Beside each leg drive of a gait trainer, a thin sheet guard must be held 81 mm from a 6 mm steel plate, at a point 64 mm behind and 84 mm above the crank's axis. Plate and 1.2 mm guard each have a 6 mm hole there, the guard's rear wall stands 14 mm behind the hole's centre, and the moving parts sweep a circle of 72 mm radius about the crank. People may lean on the guard with 200 N towards the plate, and the guard comes off for service while the stay remains; 200 are needed a year.

The spacing fixes the length at 81 mm, and a plain round post is enough for a push along its axis. I saw it from 12 mm 6061-T6 bar, then face and tap both ends, so the guard can be unscrewed without loosening the stay from the plate.

M5 suits the 6 mm holes. A 12 mm bar leaves 3.5 mm of wall round the thread and a shoulder that bears 2.5 mm beyond the hole's edge. The 200 N push gives about 2 MPa.

The hole's centre is 106 mm from the crank's axis, so the stay clears the moving parts by about 28 mm and the guard's rear wall by 8 mm. Each thread is 13 mm deep in a 16 mm hole. The end edges have 0.5 mm chamfers.

CAD program (FreeCAD, mm):

```python
"""Guard stay."""

import FreeCAD as App
import Part
from FreeCAD import Vector

LEAD_IN = 0.5
STAY_D = 12
STAY_L = 81
STAY_THREAD = 13


def end_edges(part):
    """The circles on both end faces of a turned piece."""
    circles = [e for e in part.Edges if isinstance(e.Curve, Part.Circle)]
    levels = [e.CenterOfMass.z for e in circles]
    low, high = min(levels), max(levels)
    return [e for e, z in zip(circles, levels) if z - low < 1e-6 or high - z < 1e-6]


stay = Part.makeCylinder(STAY_D / 2, STAY_L)
stay = stay.makeChamfer(LEAD_IN, end_edges(stay))
for point, way in ((Vector(0, 0, 0), Vector(0, 0, 1)), (Vector(0, 0, STAY_L), Vector(0, 0, -1))):  # M5
    stay = stay.cut(Part.makeCylinder(2.5, STAY_THREAD + 3, point, way))

result = stay
Part.show(result)
```
